Design the upper member that joins the front and rear legs on one side of a measuring machine's stand.

- The legs are mild steel tubes, 140 mm square with 6 mm walls. Their facing sides are 994 mm apart.
- Heights are from the floor: the legs end at 530 mm, and the member's top face must lie at 525 mm. On one side of the machine, cover brackets stand on that face.
- The member lies on the legs' centre line and stays within their 140 mm width.
- Worst load: the moving bridge hits its end buffer with 900 N along the member. The buffer stands near one side of the stand, which takes up to 820 N of it, at the top of the legs.
- The stand must stay stiff; it carries a granite table.
- Dry indoor use, coated with the stand. 400 needed a year.

Stiffness decides this piece, since the force is small. I saw it from S235 rectangular tube and weld it between the legs, so its length is their gap, 994 mm.

The section is 80 x 120 x 5 mm, standing upright. Even if one joint took 820 N over the full 530 mm leg height, the stress would be 435,000 / 58,900 = 7 MPa. The depth keeps the corners from racking, and the 80 mm width leaves 30 mm to the leg's edge on each side for the weld.

Welding closes both ends. An 8 mm hole in the underside lets hot air out, so it does not blow through the last weld.

CAD program (CadQuery, mm):

```python
"""Top side tie, drawn along Z with its height along Y and its underside toward -Y. The origin is the tube's middle, 465 mm above the floor."""

import cadquery as cq

STAND_Y = 637
POST = 140
POST_Y = STAND_Y - POST / 2
TIE_W = 80
TIE_WALL = 5
TOP_TIE = (405, 525)
TIE_Y_L = 2 * POST_Y - POST


def rounded(w, h, radius, length):
    return cq.Workplane("XY").rect(w, h).extrude(length / 2, both=True).edges("|Z").fillet(radius)


def tube(w, h, wall, radius, length):
    return rounded(w, h, radius, length).cut(rounded(w - 2 * wall, h - 2 * wall, radius - wall, length))


levels = TOP_TIE
length = TIE_Y_L

high = levels[1] - levels[0]
bar = tube(TIE_W, high, TIE_WALL, 2 * TIE_WALL, length)
bar = bar.faces("<Y").workplane(origin=(0, 0, 0)).hole(8, TIE_WALL)

result = bar
```
